When a cart's battery refuses braking energy, a resistor burns it. Design what cools the resistor. Datum: the rear rail's underside at z = 0, its T-slot along y = 0, the cart's middle at x = 0, and the front toward -y.

- Rail: 30 mm wide, M5 nuts anywhere along its slot.
- Resistor: base 60 × 66, lying on z = 0 from above, M4 screws at (0, -23) and (0, -77).
- Thermostat beside it, opening at 80 °C: M4 screws at (65, -31) and (65, -69).
- Room below z = 0: x = ±100, y = -92 to 15, down to z = -60.
- Just in front of that room, a sheet pan under the electronics, x = ±125: its floor at z = -84 slopes up to a lip at y = -92, z = -35.
- Heat: 139 W for as long as a ramp lasts, in a room of up to 30 °C, with the cart moving at 1.6 m/s. A full stop adds 400 J.
- No fan. Dusty air.
- 10 a year.

The sink may warm by 50 K before the thermostat opens, so it has to shed 139 / 50 = 2.8 W/K. A length of finned 6063 profile, 198 mm wide and 100 mm long, has 16 fins of 54 mm, down to z = -60. Fins of 30 mm, with nearly 0.1 m² on their sides, would be too short. Air at 1.6 m/s takes about 15 W/m²K from such a sink's 0.12 m² in all, or 1.8 W/K; radiation adds 0.3 and the rail perhaps 0.5. That makes 2.6 W/K, which misses by 0.2 even in free air, and by more behind the pan: on a long ramp in a warm room the thermostat would open. With fins of 54 mm, 0.19 m² that counts, and 0.4 W/K of radiation, the sink sheds about 3.7 W/K in free air and 2.9 at half the air's speed. The margin is thin and has to be tested.

The fins hang down and run along the cart, as the travelling air does; but when the cart goes forward, the pan shields them from much of it, as its floor lies 24 mm below their tips. At a 13 mm pitch, dust doesn't clog them soon. One stop's 400 J warms the 0.9 kg of metal by only 0.5 K.

The base is 6 mm thick, enough for M4 threads right through it. All holes, including the two 5.5 mm ones at x = ±78 for the rail, lie between fins, so none has to be milled away. Stock profile is sawn, drilled, tapped and anodised black; ten a year justify no die.

At up to 80 °C the fins can burn a hand that lifts the cart by its rear rail, and the sink has no flat face toward the rear that could carry a warning. So the rail's designer is asked for a hot-surface sign on the rail's rear face, above them: 25 mm high and 100 mm long, on a stiff plate stuck across the slot in that face.

The model, in CadQuery:

```python
"""Heat sink. A length of finned profile; y points up and -z to the cart's rear. The origin lies on the rail's underside, 36 in front of its slot. All its holes lie between fins."""

import cadquery as cq

LENGTH = 1090
RAIL = 30
END_Y = (LENGTH - RAIL) / 2
CLEAR = {3: 3.4, 4: 4.5, 5: 5.5, 6: 6.6, 8: 9}
SINK_Y, SINK_L, SINK_BASE, SINK_SCREW_X = 494, 100, 6, 78
FINS, FIN_PITCH, FIN_H, FIN_ROOT, FIN_TIP = 16, 13, 54, 3, 2  # with the base, the fins fill the 60 under the rail
RESISTOR_Y = -14
RESISTOR_SCREW_Y = 27
THERMOSTAT_X = 65
THERMOSTAT_SCREW_Y = 19


def sink_section():
    """The base's face lies on y = 0."""
    half, tip = ((FINS - 1) * FIN_PITCH + FIN_ROOT) / 2, -SINK_BASE - FIN_H
    fins = [(FIN_PITCH * (k - (FINS - 1) / 2) + side * width / 2, y) for k in range(FINS)
            for side, width, y in ((-1, FIN_ROOT, -SINK_BASE), (-1, FIN_TIP, tip), (1, FIN_TIP, tip), (1, FIN_ROOT, -SINK_BASE))]
    return cq.Workplane("XY").polyline([(half, 0), (-half, 0), *fins[1:-1]]).close()


SINK_SCREWS = [(s * SINK_SCREW_X, END_Y - SINK_Y) for s in (1, -1)]
SINK_THREADS = [(x, RESISTOR_Y + s * reach) for x, reach in ((0, RESISTOR_SCREW_Y), (THERMOSTAT_X, THERMOSTAT_SCREW_Y)) for s in (1, -1)]

sink = (
    sink_section()
    .extrude(SINK_L / 2, both=True)
    .edges("|Z and <Y")
    .fillet(0.9)
    .edges("|Z")
    .filter(lambda e: e.Center().y > -SINK_BASE - 1)
    .fillet(0.5)
)
for places, d in ((SINK_SCREWS, CLEAR[5]), (SINK_THREADS, 4)):
    sink = (
        sink.copyWorkplane(cq.Workplane("ZX"))
        .pushPoints([(-y, x) for x, y in places])
        .hole(d, SINK_BASE)
    )

result = sink
```
